- The body of a robot's gripping hand: it holds the motor and the roots of four fingers.
- Datum: the robot's tool flange at z = 0, with z toward the fingertips.
- Behind: an adapter with its face at z = 40, a spigot 208 mm across and 4 mm high, and eight M10 bolts on a 258 mm circle, the first at 22.5°.
- Inside: a NEMA 23 stepper, 56 mm long, pilot 38 mm, four M5 screws on a 66.6 mm circle at 0°, 90° and so on. Its screw points forward. The adapter's floor is at z = 10.
- In front: four finger roots stand on z = 100, at 90° steps, each with M6 screws 64 and 94 mm from the axis.
- Two 6 mm guide pins, 54 mm apart across the axis at 45°, are pressed in and point forward.
- Loads: 1,000 N along the motor's screw; 60 N sideways on each finger at z = 301.
- Low mass. 300 a year.

The palm is a round cup, so it is turned from 6061-T6 bar and then drilled. Aluminium keeps the hand light.

The front wall is 12 mm thick, from z = 88 to 100. That gives each 6 mm guide pin two diameters of grip in its 5.98 mm hole. The motor hangs behind this wall and ends at z = 32, 22 mm short of the adapter's floor, which leaves room for its wires.

A finger's 60 N makes 60 × 0.201 = 12 N m at its root. The two M6 screws, 30 mm apart, take that with 400 N each. They go in from behind, before the palm is bolted on.

The side wall is 11 to 13 mm thick round a 208 mm bore, which also centres the palm on the adapter. A flange 14 mm thick and 284 mm across carries the eight bolts, outside the wall where a spanner reaches them.

CAD program (CadQuery, mm):

```python
"""Palm."""

import cadquery as cq

FINGERS = 4
PALM_Z, PALM_TOP, PALM_CEILING = 40, 100, 88

PALM = (
    (142, PALM_Z), (142, 53), (141, 54), (117, 54), (115, PALM_TOP - 3), (112, PALM_TOP),
    (19.05, PALM_TOP), (19.05, PALM_CEILING), (104, PALM_CEILING), (104, PALM_Z + 0.5), (104.5, PALM_Z),
)

result = (
    cq.Workplane("XZ")
    .polyline(PALM)
    .close()
    .revolve(360, (0, 0), (0, 1))
    .copyWorkplane(cq.Workplane("XY", origin=(0, 0, PALM_TOP)))
    # palm bolts
    .polarArray(129, 22.5, 360, 8)
    .hole(11)
    # stepper screws, NEMA 23
    .polarArray(33.3, 0, 360, 4)
    .hole(5.5)
    # knuckle screws
    .polarArray(64, 0, 360, FINGERS)
    .hole(6.6)
    .polarArray(94, 0, 360, FINGERS)
    .hole(6.6)
    # guide pins
    .polarArray(27, 45, 360, 2)
    .hole(5.98)
)
```
